- Sets the angle of a drone's removable outer wing panel, which otherwise could turn about its round joiner tube. One a side, 80 a year.
- Datum: the boom's side face, where the pin stands; distances run outboard.
- It mounts in an M5 thread in an aluminium fitting, with medium threadlocker. The thread is 8 mm deep; beyond it lies a carbon tube that must not be touched.
- The panel's 3 mm root rib, at 0 to 3 mm, has a slot 8 mm high for it. Behind that a nylon bore of 8.3 mm reaches 39 mm.
- An M3 screw in the panel crosses the pin at 27 mm, with its axis 4.2 mm from the pin's. It must stop the panel from sliding off.
- Load: about 110 N up or down at the rib, and 20 N outward.
- The panel goes on and off at every outing, in dust and rain. The pin must be replaceable with a hand tool.

The pin needs a close, hard-wearing shank, since the panel slides over it at every outing. Stainless 303 turns cleanly and stands the rain without paint.

The shank is 7.94 mm, so it has 0.06 mm in the rib's 8 mm slot. The nylon bore is looser, so the rib takes the 110 N right beside the shoulder, where the lever is only a millimetre or two. The shank is 38 mm long and tapers at its end to find the bore.

The M5 stud is 7.5 mm long and stops short of the tube. An undercut lets the shoulder seat flat.

At 27 mm a groove 3.6 mm wide goes down to 4.6 mm. The crossing screw's edge lies 2.7 mm from the pin's axis, so with the pin central in its bore it clears the neck, 2.3 mm in radius, by 0.4 mm but overlaps the full shank by about 1.3 mm. That holds the panel, as long as the threadlocker keeps the stud from turning out.

The neck can't be much thicker. The nylon bore leaves the pin 0.18 mm to each side, so the screw could foul a neck of 5.2 mm by 0.08 mm. The neck of 4.6 mm leaves the screw 0.22 mm even then.

A 3 mm hexagon socket in the free end takes the key.

CAD program (build123d, mm):

```python
"""Incidence pin. Screwed into the hardpoint, it sets the outer panel's incidence; the panel's lock screw lies in its groove"""

from build123d import *

SADDLE = 18  # half the width of the slice of wing that belongs to the boom
PIN_D = 8
PIN_END = 56
PIN_STUD, PIN_GROOVE, PIN_KEY, PIN_KEY_HOLE = (5, 7.5), (4.6, 3.6), (3, 3.5), (2.9, 5)  # across, long
LOCK_S = 45
CUT = Mode.SUBTRACT


def barrel(d, start, end, mode=Mode.ADD):
    with Locations((0, 0, (start + end) / 2)):
        Cylinder(d / 2, abs(end - start), mode=mode)


def turned(profile):
    """A piece revolved about z from (diameter, z) corners."""
    with BuildPart() as piece:
        with BuildSketch(Plane.XZ):
            with BuildLine():
                Polyline([(d / 2, z) for d, z in profile], close=True)
            make_face()
        revolve()
    return piece.part


def incidence_pin_profile():
    (stud, depth), (neck, width), d, length = PIN_STUD, PIN_GROOVE, PIN_D - 0.06, PIN_END - SADDLE
    near, far = (LOCK_S - SADDLE + side * width / 2 for side in (-1, 1))
    return [(0, -depth), (stud - 1.2, -depth), (stud, 0.6 - depth), (stud, -2), (stud - 1.1, -2), (stud - 1.1, 0), (d, 0),
            (d, near), (neck, near), (neck, far), (d, far), (d, length - 2), (d - 2, length), (0, length)]


flats, depth = PIN_KEY
with BuildPart() as pin:
    add(turned(incidence_pin_profile()))  # M5 stud
    with BuildSketch(Plane.XY.offset(PIN_END - SADDLE)):
        RegularPolygon(flats / 2, 6, major_radius=False)
    extrude(amount=-depth, mode=CUT)
    barrel(PIN_KEY_HOLE[0], PIN_END - SADDLE - PIN_KEY_HOLE[1], PIN_END - SADDLE, CUT)

result = pin.part
```
